Design the lower air intake for the nose of a small roadster-shaped cart. It is for looks only, as nothing behind it needs air, and the shell there stays closed.

Heights count from the floor, widths from the middle plane. The wall between 122 and 170 mm is free, out to 190 mm each side; another trim panel begins at 174. The shell curves back about 20 mm from the middle to 180 mm out. Its lower lip stands about 12 mm ahead of this wall and meets walls and beds first, so the intake should stay behind the lip.

The panel is bonded to white ABS and wiped with disinfectant daily. Quantity: three a year.

The panel must look like an opening and still be a closed, wipeable skin. It is one piece, 360 mm wide at the bottom and 320 at the top, from 131 to 161 mm above the floor.

Its back follows the shell with 0.15 mm left for adhesive. Its front stands 6 mm proud of the shell, which leaves it about 6 mm behind the lip that takes the knocks.

Three blind pockets, 96 x 18 mm, give the shadow of an intake, with 8 mm bars between them. The pockets stop 3 mm above the shell, so the panel keeps a continuous back of almost 3 mm and the whole area stays bonded.

Black PA12 is printed to the nose's curve without a tool and needs no paint for its colour.

The part in FreeCAD (millimetres):

```python
"""Intake."""

import math

import FreeCAD as App
import Part
from FreeCAD import Vector

WHEEL_R = 120
REAR_Y, FRONT_Y, AXLE_Z = -20, 570, WHEEL_R
BOND = 0.15
SKIRT_Z = 70
SEAT_Z = 340
ARCH_R = 136
BODY_ROWS = [
    ((0, -262), (0, -58), [(4, 156), (5, 176), (17, 185), (20, 244), (22, 266), (36, 276), (38, 314), (39, 328)], (328, 349, 367)),
    ((75, -259), (60, -57), [(4, 156), (5, 176), (17, 185), (20, 244), (22, 266), (36, 275), (38, 313), (39, 327)], (327, 347, 365)),
    ((150, -246), (118, -50), [(4, 154), (5, 174), (17, 183), (20, 240), (22, 260), (33, 270), (40, 305), (42, 319)], (323, 340, 354)),
    ((206, -228), (165, -40), [(4, 146), (5, 167), (16, 177), (20, 232), (22, 253), (30, 266), (41, 294), (48, 309)], (320, 334, 343)),
    ((252, -198), (200, -26), [(4, 136), (6, 160), (12, 174), (17, 228), (20, 252), (26, 268), (36, 294), (47, 311)], (321, 332, 337)),
    ((270, -140), (216, -8), [(3, 128), (4, 155), (6, 180), (10, 230), (13, 256), (18, 278), (29, 302), (40, 318)], (326, 334, 338)),
    ((277, -50), (221, 25), [(3, 118), (4, 142), (5, 175), (8, 230), (10, 260), (14, 284), (24, 308), (34, 325)], (331, 336, 339)),
    ((279, 50), (222, 78), [(2, 108), (3, 126), (5, 152), (9, 226), (11, 262), (14, 284), (22, 310), (31, 329)], (334, 338, 339)),
    ((280, 140), (222, 145), [(2, 102), (3, 114), (11, 126), (16, 220), (17, 266), (18, 286), (26, 308), (32, 331)], (335, 338, 339)),
    ((280, 260), (222, 250), [(2, 102), (3, 114), (13, 126), (18, 220), (19, 266), (20, 286), (27, 308), (32, 331)], (335, 338, 339)),
    ((280, 390), (222, 360), [(2, 102), (3, 114), (12, 126), (16, 220), (17, 262), (18, 282), (25, 308), (32, 331)], (335, 338, 339)),
    ((280, 480), (220, 435), [(2, 106), (3, 122), (5, 148), (8, 218), (10, 260), (13, 286), (21, 312), (32, 330)], (335, 338, 339)),
    # Bonnet and nose
    ((280, 590), (205, 490), [(2, 106), (3, 122), (5, 148), (7, 214), (9, 254), (13, 282), (23, 308), (38, 327)], (334, 337, 339)),
    ((276, 700), (172, 508), [(2, 106), (3, 122), (5, 146), (7, 204), (9, 240), (14, 266), (25, 291), (41, 311)], (325, 332, 337)),
    ((256, 770), (134, 514), [(2, 100), (3, 112), (11, 123), (14, 186), (17, 218), (23, 240), (35, 264), (52, 282)], (306, 325, 335)),
    ((184, 804), (92, 516), [(2, 98), (3, 110), (13, 120), (16, 180), (18, 210), (23, 230), (34, 250), (50, 265)], (295, 322, 335)),
    ((92, 822), (46, 516), [(2, 98), (3, 110), (13, 120), (16, 180), (18, 212), (21, 232), (31, 251), (48, 265)], (299, 327, 337)),
    ((0, 825), (0, 516), [(2, 98), (3, 110), (13, 120), (16, 180), (18, 212), (21, 232), (31, 251), (48, 265)], (299, 327, 337)),
]
DECK_STEPS, SKIN_PATCH = (0.17, 0.5, 0.74), 17  # across the deck; points along one patch of the skin
ARCH_LIP, SIDE_SCOOP, BUMPER_PAD = 4, 7, 10  # how far these swell from the wall
GRILLE_FLOOR = 3
GRILLE_PROUD = 6
UP = Vector(0, 0, 1)
RIGHT = Vector(1, 0, 0)


def outline_of(points):
    """An upright face through these (x, z) corners."""
    corners = [Vector(x, 0, z) for x, z in points]
    return Part.Face(Part.makePolygon(corners + corners[:1]))


def mix(a, b, f):
    return tuple(p + (q - p) * f for p, q in zip(a, b))


def ease(f):
    f = min(max(f, 0), 1)
    return f * f * (3 - 2 * f)


def fair(line, steps):
    """Points on the cubic spline that has this line as its control polygon."""
    line, points = [mix(line[1], line[0], 2), *line, mix(line[-2], line[-1], 2)], []
    for i in range((len(line) - 3) * steps + 1):
        k = min(i // steps, len(line) - 4)
        t = i / steps - k
        weights = ((1 - t) ** 3, 3 * t**3 - 6 * t * t + 4, -3 * t**3 + 3 * t * t + 3 * t + 1, t**3)
        points.append(tuple(sum(w * p[a] for w, p in zip(weights, line[k:k + 4])) / 6 for a in range(3)))
    return points


def swell(x, y, z):
    """How far the wall stands out at the wheel arches, under the side scoop and at the bumper's corners."""
    flank = ease((x - 225) / 30)
    arches = max(ease((ARCH_R + 38 - math.hypot(y - axle, max(z - AXLE_Z, 0))) / 30) for axle in (REAR_Y, FRONT_Y))
    sweep = 155 + 0.12 * (y - 150) + 0.002 * max(y - 200, 0) ** 2
    scoop = ease((sweep - z) / 30 + 0.5) * ease((y - 120) / 140) * ease((440 - y) / 60)
    pad = ease((230 - z) / 20 + 0.5) * ease((x - 170) / 36) * ease((250 - x) / 20 + 0.5) * (y < REAR_Y)
    return flank * (ARCH_LIP * arches + SIDE_SCOOP * scoop) + BUMPER_PAD * pad


def waterlines():
    """The right half of the body's outside: lines from tail to nose, from the skirt up, as (point, normal)."""
    feet = [row[0] for row in BODY_ROWS]
    feet, ribs = [(-feet[1][0], feet[1][1]), *feet, (-feet[-2][0], feet[-2][1])], []
    for (foot, end, wall, deck), before, after in zip(BODY_ROWS, feet, feet[2:]):
        inward = Vector(before[1] - after[1], after[0] - before[0], 0).normalize()
        wall = [(0, SKIRT_Z), *wall[:3], mix(wall[2], wall[3], 0.25), mix(wall[2], wall[3], 0.62), *wall[3:6], mix(wall[5], wall[6], 0.45), *wall[6:]]
        rib = [(foot[0] + inward.x * inset, foot[1] + inward.y * inset, z) for inset, z in wall]
        ribs.append(fair(rib + [(*mix(rib[-1][:2], end, f), z) for f, z in zip((*DECK_STEPS, 0.88, 1), (*deck, SEAT_Z, SEAT_Z))], 3))
    across = [[(-x, y, z) for x, y, z in rib] for rib in (ribs[1], ribs[-2])]
    lines = [fair(list(points), 6)[6:-6] for points in zip(across[0], *ribs, across[1])]
    along = lambda line, i: Vector(*line[i + 1]) - Vector(*line[i - 1]) if 0 < i < len(line) - 1 else RIGHT * (-1 if i else 1)
    lines = [[Vector(*p) + along(lines[0], i).cross(UP).normalize() * swell(*p) for i, p in enumerate(line)] for line in lines]
    rise = lambda j, i: lines[j + 1][i] - lines[j - 1][i] if j else UP
    return [[(p, along(line, i).cross(rise(j, i)).normalize() if line is not lines[-1] else UP) for i, p in enumerate(line)] for j, line in enumerate(lines)]


def spline(points, start, end):
    """A cubic spline through these points, one unit of parameter apart, with these end derivatives."""
    first, last = points[0] + start * (1 / 3), points[-1] - end * (1 / 3)
    inner = [p * 6 for p in points[1:-1]]
    inner[0] = inner[0] - first * 1.5
    inner[-1] = inner[-1] - last * 1.5
    diagonal = [3.5] + [4.0] * (len(inner) - 2) + [3.5]
    for k in range(1, len(inner)):
        f = 1 / diagonal[k - 1]
        diagonal[k] -= f
        inner[k] = inner[k] - inner[k - 1] * f
    inner[-1] = inner[-1] * (1 / diagonal[-1])
    for k in range(len(inner) - 2, -1, -1):
        inner[k] = (inner[k] - inner[k + 1]) * (1 / diagonal[k])
    poles = [points[0], first, *inner, last, points[-1]]
    curve = Part.BSplineCurve()
    curve.buildFromPolesMultsKnots(poles, [4] + [1] * (len(points) - 2) + [4], [float(k) for k in range(len(points))], False, 3)
    return curve.toShape()


def skin(depth):
    """The body as one solid, this far under its outside."""
    sections = []
    for line in waterlines():
        half = [p - n * depth for p, n in line]
        ring = half + [Vector(-p.x, p.y, p.z) for p in half[-2:0:-1]]
        at = lambda i: ring[i % len(ring)]
        patch = lambda a, b: spline([at(i) for i in range(a, b + 1)], *[(at(i + 1) - at(i - 1)) * 0.5 for i in (a, b)])
        sections.append(Part.Wire([patch(i, i + SKIN_PATCH) for i in range(0, len(ring), SKIN_PATCH)]))
    return Part.makeLoft(sections, True, False, False, 8)


def nose_trim(outline, radius, pockets):
    """A panel that lies on the nose, with pockets between its bars."""
    front = BODY_ROWS[-1][0][1] + 20
    room = pockets.translated(Vector(0, front, 0)).extrude(Vector(0, -90, 0))
    room = room.cut(skin(-GRILLE_FLOOR))
    trim = outline.translated(Vector(0, front - 1, 0)).extrude(Vector(0, -88, 0))
    trim = trim.makeFillet(radius, [e for e in trim.Edges if e.BoundBox.YLength > 80])
    trim = trim.common(skin(-GRILLE_PROUD))
    trim = trim.cut(skin(-BOND))
    return trim.cut(room)


pockets = Part.makeCompound([
    outline_of([(x - 48, 137), (x + 48, 137), (x + 48, 155), (x - 48, 155)])
    for x in (-104, 0, 104)
])

result = nose_trim(outline_of([(-180, 131), (180, 131), (160, 161), (-160, 161)]), 5, pockets)
Part.show(result)
```
